- Joins a lidar puck to the two legs of its mast on top of a robot.
- Puck: 103 mm across, 0.87 kg, 10 W. In its foot are a central 1/4-20 thread 7.1 deep and two 4 mm dowel holes 5.5 deep, at ±44.45 from the centre. Its lead leaves its side at the back, a quarter turn from the dowels.
- The puck is held by a 3/4 inch countersunk screw from below.
- Mast legs: 3 mm sheet below the plate, with M5 x 14 screws at ±24, ±24. The legs leave the middle 20 mm open.
- A cover with a 105 mm round opening, notched at the back for the lead, must lift off over puck and plate.
- The puck's heading must return when it is replaced.
- Indoors, splashes possible. Quantity: 200 a year.

The screw settles the thickness. A 19.05 mm screw flush in a 12.7 mm plate enters the puck by 6.35 mm, which fills most of the 7.1 mm thread without bottoming. The mast screws reach 11 mm into the same plate and stop short of the puck.

The countersink is 82° and 13.5 mm across, because the inch screw's head is 82° and up to 13.5 mm. In one of 90° and 13 mm the head would bear on the edge of the 6.6 mm hole, stand about 0.8 mm proud and leave only 5.6 mm of thread in the puck.

The disc is 102 mm across, just inside the puck, so the cover clears it by 1.5 mm all round. Two holes of 3.97 mm hold pressed dowels, which bring a replacement puck back to the same heading, provided its lead points to the back. The dowels are alike and would also take it half a turn round, but then the lead misses the notch and the cover does not go on.

6061 carries the puck's 10 W away into the mast and takes M5 threads directly. The disc is laser cut, then drilled, tapped and countersunk in a jig, where the dowel holes are also reamed to size, so the dowels hold and stay true to the centre. It is anodised with the holes masked.

The model, in OpenSCAD:

```openscad
// Lidar plate. z = 0 is its underside.

$fn = 96;
eps = 0.01;

LIDAR_D = 103;

LIDAR_PLATE = 12.7;
LIDAR_SCREWS = [for (x = [-24, 24], y = [-24, 24]) [x, y]];
LIDAR_DOWELS = [for (side = [1, -1]) [side * 88.9 / 2, 0]];
LIDAR_SINK = [13.5, 7.765];     // across, and deep to the cone's tip: 82°, for an inch screw
DOWEL_PRESS = 3.97;

module bores(d, starts) {
    for (p = starts)
        translate([p[0], p[1], -eps])
            cylinder(d = d, h = LIDAR_PLATE + 2 * eps);
}

module sink(d, depth) {
    translate([0, 0, -eps])
        cylinder(d1 = d * (depth + eps) / depth, d2 = 0, h = depth + eps);
}

difference() {
    cylinder(d = LIDAR_D - 1, h = LIDAR_PLATE, $fn = 192);
    bores(5, LIDAR_SCREWS);
    bores(DOWEL_PRESS, LIDAR_DOWELS);
    bores(6.6, [[0, 0]]);
    sink(LIDAR_SINK[0], LIDAR_SINK[1]);
}
```
